- Two of these carry the tail of a 660 g floor robot, so we need 200,000 a year.
- Each turns on a fixed steel pin, 2 mm across and 20 mm long, whose axis lies 10 mm above the floor.
- It sits in a pocket of the base, 22.8 mm long and 10.8 mm wide at the pin's height. The pocket's mouth is 3 mm above the floor.
- Load: about 1 N in use, and 6.5 N when the robot is set down on one roller.
- The robot runs at 0.2 m/s and often swings round, which drags the roller sideways over tile joints.
- Dry floors with dust and hair. No one will oil it, and it must not mark the floor.

The pin's height fixes the diameter at 20 mm. Acetal runs dry on steel, and even the whole robot on one roller presses the bore with only 6.5 / (2 x 10) = 0.3 MPa.

The hub is 10 mm wide, which leaves about 0.4 mm a side in the pocket. Its bore is 2.2 mm, with flared ends.

The tread is crowned. It falls 0.1 mm in the first 3 mm from the middle, then curves away to 1.1 mm at the edge, so that a sideways drag doesn't hook a tile joint. The same fall is the draft: the mould parts in the middle plane, and neither half needs a slide.

A solid roller would sink as it cools and run out of round. I core it from both sides to a 1.8 mm web, with a rim 2 mm thick at the middle and a hub wall of about 1.6 mm.

CAD program (FreeCAD, mm):

```python
"""Roller. The pin's axis is z here, though it lies level in the robot. The origin is the roller's middle, 10 mm above the floor."""

import math
import FreeCAD as App
import Part
from FreeCAD import Vector

ROLLER_D = 20
ROLLER_W = 10
PIN_D = 2
RUN = 0.2

r, half, web, bore = ROLLER_D / 2, ROLLER_W / 2, 0.9, (PIN_D + RUN) / 2
sides = []
for side in (-1, 1):  # cored to a web from both sides
    rim = Part.makeLine(Vector(r, 0, 0), Vector(r - 0.1, 0, side * 3))
    shoulder = Part.Arc(Vector(r - 0.1, 0, side * 3), Vector(r - 0.45, 0, side * 4),
                        Vector(r - 1.1, 0, side * (half - 0.4))).toShape()
    core = Part.makePolygon([Vector(u, 0, side * z) for u, z in ((r - 1.1, half - 0.4), (r - 1.9, half - 0.4), (r - 2, web), (2.7, web),
                                                                 (2.6, half), (bore + 0.3, half), (bore, half - 0.3))])
    sides.append([rim, shoulder] + core.Edges)
bore_line = Part.makeLine(Vector(bore, 0, 0.3 - half), Vector(bore, 0, half - 0.3))

section = Part.Face(Part.Wire(sides[0] + [bore_line] + sides[1][::-1]))
roller = section.revolve(Vector(0, 0, 0), Vector(0, 0, 1), 360)
corners = [e for e in roller.Edges
           if isinstance(e.Curve, Part.Circle) and math.isclose(abs(e.CenterOfMass.z), web, abs_tol=1e-5)]
roller = roller.makeFillet(0.7, corners)

result = roller
Part.show(result)
```
